One of two side members joining the fingers of a robotic hand to its thumb, and both to the wrist. Coordinates in mm: x along the palm, y from its middle plane, z up.

- Lies against two blocks at y 17.5: the fingers' (x −51 to −39, flat from z 53 to 108) and the thumb's (x 29 to 53, flat from z 49.5 to 74.2, above which it widens).
- M4 threads at x/z −45/58, −45/99.5, 34/68, 44/54.5.
- 4 mm dowels at −45/67, −45/90.5, 35/55, 44.5/68.5. They set the alignment; their spacing varies slightly, and nothing may be matched by hand.
- Wrist: M5 bolts from below at x 10 and −24, y 34, with 6.3 mm spigots to locate. Seat at z 31.
- Housing wall inside, to be cleared: y 39.5 at x −32, 43.5 at x −24, 41.5 at x 10, 39 at x 18.
- Carries a circuit board on four posts, 48 × 24 apart about −6/57.
- Bending moment 13 N m between fingers and thumb.
- 40 a year.

A flat web against the blocks and a foot over the wrist can be one sheet with one bend. I take 3 mm 5052-H32, which bends without cracking at a 3 mm inside radius, and cut it by laser.

A horn reaches up to z 105.5, so that the rear screws stand 41.5 mm apart: 13/0.0415 = 310 N each, which the clamped joint holds by friction. The front screws stand only 17 mm apart, at about 770 N each, so the dowels there must share the load. A 34 × 16 mm window lightens the web; the strip above it sees about 20 MPa.

Each dowel pair gets one round hole of 4.05 mm and one slot of 4.05 × 5.05 mm that points at it. The slot forgives the spacing but still fixes the angle, within 0.12° at the fingers and 0.17° at the thumb. These are milled after bending.

The foot's holes take clinch nuts from above and the spigots from below. M5 clinch nuts want about 7 mm from their centre to the sheet's edge. At the rear bolt the foot therefore reaches out to y 42, which gives 7.2 mm; y 40.5 would give only 5.8. The front nut has 6.1 mm, as 7 would bring the edge within 0.2 mm of the housing. I have the front edge backed by a close-fitting block while that nut is pressed in, or it bulges and the nut holds less well. The foot's outer edge keeps 1 mm or more from the housing.

The model, in CadQuery:

```python
"""Far cheek."""

import math
import cadquery as cq

BLOCK_BOTTOM = 49.5
TONGUE_W = 35
BULKHEAD_BOTTOM = 53
CHEEK_T, CHEEK_BEND, CHEEK_FOOT, CHEEK_TOP = 3, 3, 42, 74.2  # the foot gives the rear clinch nut 7 mm to its edge; the front edge is backed while its nut is pressed in
CHEEK_REAR, HORN_FOOT, HORN_TOP, HORN_BLEND = -50.5, -32, (-39.5, 105.5), 4  # the horn reaches up the fingers' block, and takes the grasp's moment there
CHEEK_SCREWS = ((-45, 58), (-45, 99.5), (34, 68), (44, 54.5))  # x, z
CHEEK_DOWELS = ((-45, 67), (-45, 90.5), (35, 55), (44.5, 68.5))
DOWEL_SEAT, DOWEL_FLOAT = 4.05, 1  # in a cheek, each pair has a hole and a slot of this width; the slot is so much longer, and points at the hole
TOE_CLEAR = 1  # between a cheek's foot and the shell's wall
WRIST_BOLTS = ((10, 34), (-24, 34))  # x, y
DRIVE_AT = (-6, 57)
DRIVE_HOLES = (48, 24)
FLOOR_PAD = 0.5
WALL = 2.5
FLOOR_Z = 28
SHOULDER_AT = (-51.5, 62.5)
CREASE_AT = (54, 31)


def bearing_of(a, b):
    return math.degrees(math.atan2(b[0] - a[0], b[1] - a[1]))


def side_y(x):
    """The palm's half width along its long side."""
    return SHOULDER_AT[1] + (x - SHOULDER_AT[0]) * (CREASE_AT[1] - SHOULDER_AT[1]) / (CREASE_AT[0] - SHOULDER_AT[0])


CHEEK_Z = FLOOR_Z + WALL + FLOOR_PAD
CHEEK_ROOT = CHEEK_Z + CHEEK_T + CHEEK_BEND  # where the bend begins
CHEEK_SPAN = (WRIST_BOLTS[1][0] - 8, WRIST_BOLTS[0][0] + 8)
CHEEK_WEB = ((CHEEK_SPAN[1], CHEEK_ROOT), (CHEEK_SPAN[1], CHEEK_ROOT + 1), (31, BLOCK_BOTTOM), (50, BLOCK_BOTTOM), (50, CHEEK_TOP), (HORN_FOOT, CHEEK_TOP), HORN_TOP, (CHEEK_REAR, HORN_TOP[1]),
             (CHEEK_REAR, BULKHEAD_BOTTOM), (CHEEK_SPAN[0] - 3, CHEEK_ROOT + 4), (CHEEK_SPAN[0], CHEEK_ROOT + 1), (CHEEK_SPAN[0], CHEEK_ROOT))  # x, z
CHEEK_TOE = (*((x, round(side_y(x) - WALL - TOE_CLEAR - 0.2, 1)) for x in (CHEEK_SPAN[1], WRIST_BOLTS[0][0])),  # x, y; the front edge follows the shell's wall
             (WRIST_BOLTS[1][0], CHEEK_FOOT), (CHEEK_SPAN[0], CHEEK_FOOT - 4))
CHEEK_WINDOW = (34, 16)
DOWEL_HOLES, DOWEL_SLOTS = CHEEK_DOWELS[::2], CHEEK_DOWELS[1::2]
STANDOFF_D, CLINCH_D = 4.2, 6.4


def dowel_slots(plane):
    """In x and z: they clock a cheek about its round holes, whatever the dowels' distance."""
    slots = cq.Workplane(plane)
    for hole, slot in zip(DOWEL_HOLES, DOWEL_SLOTS):
        slots = slots.pushPoints([slot]).slot2D(DOWEL_FLOAT + DOWEL_SEAT, DOWEL_SEAT, 90 - bearing_of(hole, slot))
    return slots


def make_far_cheek():
    inner = TONGUE_W / 2
    toe = inner + CHEEK_T + CHEEK_BEND
    plane = cq.Plane.named("XZ", origin=(0, inner, 0))

    web = (
        cq.Workplane(plane)
        .polyline(CHEEK_WEB).close()
        .extrude(-CHEEK_T)
        .edges(cq.selectors.NearestToPointSelector((HORN_FOOT, inner + CHEEK_T / 2, CHEEK_TOP)))
        .fillet(HORN_BLEND)
    )
    window = (
        cq.Workplane("XZ", origin=(DRIVE_AT[0], inner, DRIVE_AT[1]))
        .rect(*CHEEK_WINDOW)
        .extrude(-CHEEK_T)
        .edges("|Y").fillet(4)
    )
    holes = (
        cq.Workplane(plane)
        .pushPoints(CHEEK_SCREWS).circle(4.5 / 2)
        .extrude(-CHEEK_T)
    )
    dowels = cq.Workplane(plane).pushPoints(DOWEL_HOLES).circle(DOWEL_SEAT / 2).extrude(-CHEEK_T)
    standoffs = (
        cq.Workplane(plane, origin=(DRIVE_AT[0], inner, DRIVE_AT[1]))
        if False else
        cq.Workplane("XZ", origin=(DRIVE_AT[0], inner, DRIVE_AT[1]))
    ).rarray(*DRIVE_HOLES, 2, 2).circle(STANDOFF_D / 2).extrude(-CHEEK_T)
    web = web.cut(window).cut(holes).cut(dowels).cut(dowel_slots(plane).extrude(-CHEEK_T)).cut(standoffs)

    outer_mid = (CHEEK_T + CHEEK_BEND) * math.sqrt(0.5)
    inner_mid = CHEEK_BEND * math.sqrt(0.5)
    bend = (
        cq.Workplane("YZ", origin=(CHEEK_SPAN[0], 0, 0))
        .moveTo(inner, CHEEK_ROOT)
        .lineTo(inner + CHEEK_T, CHEEK_ROOT)
        .threePointArc((toe - inner_mid, CHEEK_ROOT - inner_mid), (toe, CHEEK_ROOT - CHEEK_BEND))
        .lineTo(toe, CHEEK_Z)
        .threePointArc((toe - outer_mid, CHEEK_ROOT - outer_mid), (inner, CHEEK_ROOT))
        .close()
        .extrude(CHEEK_SPAN[1] - CHEEK_SPAN[0])
    )
    foot = (
        cq.Workplane("XY", origin=(0, 0, CHEEK_Z))
        .polyline([(CHEEK_SPAN[0], toe), (CHEEK_SPAN[1], toe), *CHEEK_TOE]).close()
        .pushPoints(WRIST_BOLTS).circle(CLINCH_D / 2)
        .extrude(CHEEK_T)
    )
    return web.union(bend).union(foot)


result = make_far_cheek()
```
